This pin joins the two links of a cleaning arm at the elbow.

- The inner link has two 6 mm cheeks with 25 mm bores, 100 mm apart over their outer faces.
- The outer link turns between them on two flanged bronze bushes with 25 mm bores. Each is 27 mm long with its flange and starts 0.5 mm from a cheek.
- Load: 18 kN across the pin, from the actuator at its relief pressure.
- The pin must not turn in the cheeks or work its way out.
- Grease from an M6 nipple on the near side has to reach the room between the bushes.
- It is pushed in from the near side, works in dust and water, and swings slowly. 100 a year.

Grit and slow swinging wear a soft pin, so it is 42CrMo4, turned, induction hardened and ground.

The shank is 24.92 mm, to run in the bushes. Under the head a short seat of 25.04 mm is pressed into the near cheek, which stops the pin from turning. A 32 mm head holds one side. The pin stands 0.5 mm out of the far cheek, where a washer on an M10 screw keeps it in without clamping the cheeks.

A 5 mm bore leads from the nipple to a 3 mm cross hole at 50 mm, midway between the bushes.

Each side carries 9 kN on a 17 mm lever, so 153 N m. At the grease hole, the weakest section, that is about 120 MPa.

CAD program (OpenSCAD, mm):

```openscad
// Elbow pin.

$fn = 96;

PITCH = 1.5;  // ISO 261 coarse thread of the pin screw
RUNNING = 0.08;  // play of a pin in its bush, off the pin; pressing the bush in takes up half of it
PRESSED = 0.04;  // interference of a pin in its near cheek
BOOM_W = 100;
BOOM_SIDE_T = 6;
PIVOT_D = 25;
PIN_HEAD_T = 5;
PIN_HEAD_OVER = 7;
PIN_PROUD = 0.5;
PIN_SCREW = 10;
PIN_THREAD_L = 21;
RELIEF_W = 2;  // relief for the grinding wheel
RELIEF_DEPTH = 0.5;
NIPPLE_D = 6;
NIPPLE_THREAD_L = 8;
GREASEWAY_D = 5;
GREASEWAY_L = 59;
GREASE_HOLE_D = 3;  // to the room between the two bushes
GREASE_HOLE_AT = 50;
CHAMFER = 1;
eps = 0.01;

d = PIVOT_D;
grip = BOOM_W;
seat = BOOM_SIDE_T;

shank = d - RUNNING;
length = grip + PIN_PROUD;
head = d + PIN_HEAD_OVER;


// Hole down the Z axis from the origin.
module drill(d, depth) {
    translate([0, 0, -depth])
        cylinder(d = d, h = depth + eps);
}

// Blind thread, drilled four pitches deeper.
module tap(d, depth) {
    drill(d, depth);
    drill(d - PITCH, depth + 4 * PITCH);
}

module shank_profile() {
    polygon([
        [0, -length],
        [shank / 2 - CHAMFER, -length],
        [shank / 2, -length + CHAMFER],
        [shank / 2, 0],
        [0, 0]
    ]);
    translate([0, -seat])
        square([(d + PRESSED) / 2, seat - RELIEF_W / 2]);
}

module relief_profile() {
    hull()
        for (z = [-RELIEF_W + RELIEF_DEPTH, -RELIEF_DEPTH])
            translate([d / 2, z])
                circle(r = RELIEF_DEPTH);
}

module head_profile() {
    polygon([
        [0, 0],
        [head / 2, 0],
        [head / 2, PIN_HEAD_T - CHAMFER],
        [head / 2 - CHAMFER, PIN_HEAD_T],
        [0, PIN_HEAD_T]
    ]);
}

module body() {
    rotate_extrude() {
        difference() {
            shank_profile();
            relief_profile();
        }
        head_profile();
    }
}

difference() {
    body();
    translate([0, 0, -length])
        rotate([180, 0, 0])
            tap(PIN_SCREW, PIN_THREAD_L);
    translate([0, 0, PIN_HEAD_T]) {
        drill(NIPPLE_D, NIPPLE_THREAD_L);
        drill(GREASEWAY_D, GREASEWAY_L);
    }
    translate([d / 2, 0, -GREASE_HOLE_AT])
        rotate([0, 90, 0])
            drill(GREASE_HOLE_D, d / 2);
}
```
